Pressed on a smooth 2 mm axle, this gear takes the drive of a small solar car from an 8-tooth pinion at 4.5 to 1 and passes on 0.15 mN m at most. The pinion is module 0.5, 20°, shifted +0.4 and 5.2 mm across, at 11.0 mm centres that open to 11.15 mm when the car is lifted; measured outward from the face of the axle's bearing lug, it reaches from −1.3 to 3.7 mm. A wheel hub 5 mm across ends 4.0 mm from that face and pushes the gear to its place, 0.3 mm of play must remain at the lug, side knocks of 15 N pass through the gear from hub to lug, the floor is 15 mm below the axle, and the mesh runs dry, 100,000 cars a year.

A ratio of 4.5 asks for 36 teeth. A shift of −0.4 answers the pinion's and keeps the 11.0 mm centres. The gear is then 18.6 mm across and clears the floor by 5.7 mm. The teeth are thinned by 0.15 mm for backlash, since a tight mesh would eat the little torque there is. Acetal runs dry and moulds accurately at this size.

The gear also fills the space between lug and wheel. A 0.4 mm boss, 4 mm across, rubs on the lug and keeps the teeth off it. The toothed disc is 1.5 mm thick, and a 1.8 mm hub reaches the wheel. That leaves the 0.3 mm of play, and a straight 15 N knock puts 15 / 4.8 = 3 MPa on the hub's end.

The bore guides the axle at 2.02 mm, so the disc goes on square, then grips over a 1 mm land of 1.95 mm. A shallow well in the hub's end keeps the moulding gate's pip away from the wheel.

CAD program (CadQuery, mm):

```python
"""Spur gear. A thin gear with a long hub toward the wheel and a thrust boss toward the lug.

z = 0 is the toothed disc's face on the lug's side, 0.7 mm out from the lug's own face; +z points outward, to the wheel.
"""

from math import acos, atan, cos, pi, radians, sin, sqrt, tan
import cadquery as cq

DRAFT = 1
LEAD_IN = 0.3
GUIDE_BORE, TIGHT_BORE, LAND_RAMP = 2.02, 1.95, 0.2
GEAR_LAND = 1
MODULE = 0.5
PRESSURE_ANGLE, BACKLASH, ROOT_CLEARANCE = 20, 0.15, 0.2
PROFILE_SHIFT = 0.4  # plus on the pinion and minus on the gear, for a contact ratio of 1.16
GEAR_TEETH = 36
GEAR_D = 18.6
GEAR_T = 1.5
GEAR_HUB_D, GEAR_HUB_L, GEAR_BOSS_D, GEAR_BOSS_L = 4.6, 1.8, 4, 0.4
GATE_WELL_D, GATE_WELL_DEPTH = 3.6, 0.2  # keeps the gate's pip below the hub's end


def bore(z0, *outline):
    """A bore that opens at z0 and follows the points (radius, z)."""
    section = cq.Workplane("XZ").polyline([(0, z0), *outline, (0, outline[-1][1])]).close()
    return section.revolve(360, (0, 0, 0), (0, 1, 0))


def grip_bore(guide_d, tight_d, z0, z1, land, *end):
    """From the mouth at z0: lead-in, guide, and a tight land that ends at z1."""
    guide, tight = guide_d / 2, tight_d / 2
    return bore(z0, (guide + LEAD_IN, z0), (guide, z0 + LEAD_IN), (guide, z1 - land - LAND_RAMP), (tight, z1 - land), (tight, z1), *end)


def gear_outline(teeth, shift, tip_d, thinning=0):
    """Shifted involute teeth with round roots, relieved where the mating tips sweep through; one tooth points along +x."""
    alpha = radians(PRESSURE_ANGLE)
    pitch_r, depth = MODULE * teeth / 2, MODULE * (1 - shift)
    base_r, tip_r, work_r = pitch_r * cos(alpha), tip_d / 2, pitch_r - depth
    root_r = work_r - ROOT_CLEARANCE
    thickness = MODULE * (pi / 2 + 2 * shift * tan(alpha)) - thinning

    def half_angle(r):
        roll = acos(min(base_r / r, 1))
        involute = thickness / 2 / pitch_r + tan(alpha) - alpha - tan(roll) + roll
        run = sqrt(r**2 - work_r**2)
        undercut = (thickness / 2 + depth * tan(alpha) + run) / pitch_r - atan(run / work_r)
        return min(involute, undercut)

    def point(r, angle):
        return r * cos(angle), r * sin(angle)

    radii = [work_r + (tip_r - work_r) * k / 10 for k in range(11)]
    outline = cq.Workplane("XY").moveTo(*point(work_r, -half_angle(work_r)))
    for k in range(teeth):
        middle, pitch = 2 * pi * k / teeth, 2 * pi / teeth
        rising = [point(r, middle - half_angle(r)) for r in radii]
        falling = [point(r, middle + half_angle(r)) for r in reversed(radii)]
        outline = (
            outline.spline(rising[1:], includeCurrent=True)
            .threePointArc(point(tip_r, middle), falling[0])
            .spline(falling[1:], includeCurrent=True)
            .threePointArc(point(root_r, middle + pitch / 2), point(work_r, middle + pitch - half_angle(work_r)))
        )
    return outline.close()


top = GEAR_T + GEAR_HUB_L
well = [(GATE_WELL_D / 2, top - GATE_WELL_DEPTH), (GATE_WELL_D / 2 + GATE_WELL_DEPTH / 2, top)]
hub = cq.Workplane("XY", origin=(0, 0, GEAR_T)).circle(GEAR_HUB_D / 2).extrude(GEAR_HUB_L, taper=DRAFT)
boss = cq.Workplane("XY").circle(GEAR_BOSS_D / 2).extrude(-GEAR_BOSS_L, taper=DRAFT)
gear = (
    gear_outline(GEAR_TEETH, -PROFILE_SHIFT, GEAR_D, BACKLASH)
    .extrude(GEAR_T)
    .union(hub)
    .union(boss)
    .cut(grip_bore(GUIDE_BORE, TIGHT_BORE, -GEAR_BOSS_L, top - GATE_WELL_DEPTH, GEAR_LAND, *well))
)

result = gear
```
